Between the motor and the duct of an ROV thruster sits a carrier that holds the duct true round its propeller. The motor's nose is a 56 mm flange with a boss 26 mm across and 12 high, from which an 8 mm shaft runs to the propeller; from the flange's face, counting toward the propeller, the hub turns from 16 mm on and is 28 across. The flange has three M3 threads on a 38 mm circle, midway between three cap heads, 5.5 across, on a 49 mm circle. The duct's bore is 102.6 mm, with three flat seats at 52 mm radius, 8.4 wide, 10 long, open toward the motor and centred 10 mm from the flange, each with a screw hole and each midway between a thread and a head. The duct passes on up to about 60 N of thrust, either way, in sea water. The shop makes 180 a year.

Three arms on a cone-shaped hub would need a costly mould, and 180 a year don't repay it. The spider is therefore printed in PA12 powder with its axis upright.

The hub slips over the boss with 0.4 mm of play and ends 14 mm from the flange, 2 short of the propeller. Notches clear the cap heads.

Its own three screws pass through 5.2 mm holes for steel sleeves 5 mm long. The screws tighten on steel, so creep of the nylon can't loosen them. A 7 mm washer under each head holds the nylon round the sleeve; the head alone would overlap the hole by only 0.15 mm. The nylon there is 5.3 mm thick, 0.3 more than the sleeve is long, so the washers nip it, and a print 0.2 mm thin is still nipped by 0.1. At 5 mm, no more than the sleeve's length, such a print would leave the spider loose by 0.2.

Each arm stands edge-on to the flow: 13 mm deep and 7 thick at the root, 9 by 6 further out. With 20 N at the tip and a 37 mm lever, the root sees about 5 MPa. The ends are pads 8 mm wide and 10 long, which enter the duct's seats. A 2.3 mm pilot hole in each takes a 2.9 mm tapping screw.

CAD program (FreeCAD, mm):

```python
"""Spider. Z runs from the duct's mouth toward the motor: the flange's face is at z = 60, and the propeller lies below it."""

import math
import FreeCAD as App
import Part
from FreeCAD import Vector

LEAD = 0.5  # lead-in chamfer
HUB_D = 28
ARMS, ARM_T, ARM_W, ARM_R, ARM_Z, ARM_BOSS, PILOT_D = 3, 6, 10, 52, 50, 8, 2.3
ARM_TURN = 60  # keeps the duct's screws away from +x, the side on which the thruster is mounted
SPIDER_Z, SPIDER_LIP_D = 46, 12
SPIDER_PCD, SPIDER_SLEEVE = 38, (3.2, 5, 5)  # the spider has screws of its own, which tighten on steel sleeves
SPIDER_NIP = 0.3  # the nylon is thicker than the sleeves are long, so the washers nip even a thin print
FLANGE_D = 56
FLANGE_PCD = 49
BOSS_D = 26
NOSE_Z = 48
FLANGE_Z = 60
X, Y, Z = Vector(1, 0, 0), Vector(0, 1, 0), Vector(0, 0, 1)


def ring(pcd, count, start=0):
    turns = [math.radians(start + 360 * i / count) for i in range(count)]
    return [(pcd / 2 * math.cos(a), pcd / 2 * math.sin(a)) for a in turns]


def polar(shape, count, start=0):
    """Copies of a shape, turned about Z."""
    return [shape.rotated(Vector(0, 0, 0), Z, start + 360 * i / count) for i in range(count)]


def on_top(points, z):
    """Places on a face that looks up."""
    return [Vector(x, y, z) for x, y in points]


def half_section(points):
    """(diameter, z) corners as a face to revolve about Z."""
    corners = [Vector(d / 2, 0, z) for d, z in points]
    return Part.Face(Part.makePolygon(corners + corners[:1]))


def slot(centre, along, across, spacing, width):
    """Outline of a slot whose end arcs have their centres the spacing apart."""
    r = width / 2
    a, b = centre - along * (spacing / 2), centre + along * (spacing / 2)
    side = across * r
    return Part.Wire([
        Part.LineSegment(a - side, b - side).toShape(),
        Part.Arc(b - side, b + along * r, b + side).toShape(),
        Part.LineSegment(b + side, a + side).toShape(),
        Part.Arc(a + side, a - along * r, a - side).toShape(),
    ])


def bore(d, depth, top, direction=Vector(0, 0, -1)):
    return Part.makeCylinder(d / 2, depth, top, direction)


FLANGE_TURN = ARM_TURN - 30  # the nose's screws lie on one side of each arm, the spider's on the other
SPIDER_SCREWS = ring(SPIDER_PCD, ARMS, ARM_TURN + 30)
SPIDER_SEAT = FLANGE_Z - SPIDER_SLEEVE[2] - SPIDER_NIP

root = slot(Vector(BOSS_D / 2 + 2, 0, ARM_Z + 3), Z, Y, ARM_W - ARM_T + 2, ARM_T + 1)
tip = slot(Vector(ARM_R - 11, 0, ARM_Z), Z, Y, ARM_W - 1 - ARM_T, ARM_T)
arm = Part.makeLoft([root, tip], True)
boss = Part.makeBox(11, ARM_BOSS, ARM_W, Vector(ARM_R - 11, -ARM_BOSS / 2, ARM_Z - ARM_W / 2))
boss = boss.makeFillet(3, [e for e in boss.Edges if abs(e.Length - 11) < 1e-6])
arm = arm.fuse(boss).removeSplitter()
arm = arm.cut(bore(PILOT_D, 9, Vector(ARM_R, 0, ARM_Z), Vector(-1, 0, 0)))

spider = half_section([(SPIDER_LIP_D, SPIDER_Z), (HUB_D + 2, SPIDER_Z), (FLANGE_D, FLANGE_Z - 3), (FLANGE_D, FLANGE_Z),
                       (BOSS_D + 1.4, FLANGE_Z), (BOSS_D + 0.4, FLANGE_Z - LEAD), (BOSS_D + 0.4, NOSE_Z - 0.1),
                       (SPIDER_LIP_D, NOSE_Z - 0.1)]).revolve(Vector(0, 0, 0), Z, 360)
spider = spider.multiFuse(polar(arm, ARMS, ARM_TURN)).removeSplitter()

# notches round the heads of the nose's screws
notch = Part.Face(slot(Vector(FLANGE_PCD / 2 + 3, 0, FLANGE_Z), X, Y, 6, 6.4)).extrude(Vector(0, 0, SPIDER_Z - FLANGE_Z))
for cutter in polar(notch, ARMS, FLANGE_TURN):
    spider = spider.cut(cutter)
for place in on_top(SPIDER_SCREWS, FLANGE_Z):
    spider = spider.cut(bore(SPIDER_SLEEVE[1] + 0.2, FLANGE_Z - SPIDER_SEAT, place))
for place in on_top(SPIDER_SCREWS, SPIDER_SEAT):
    spider = spider.cut(bore(7.6, SPIDER_SEAT - SPIDER_Z, place))

result = spider.removeSplitter()
Part.show(result)
```
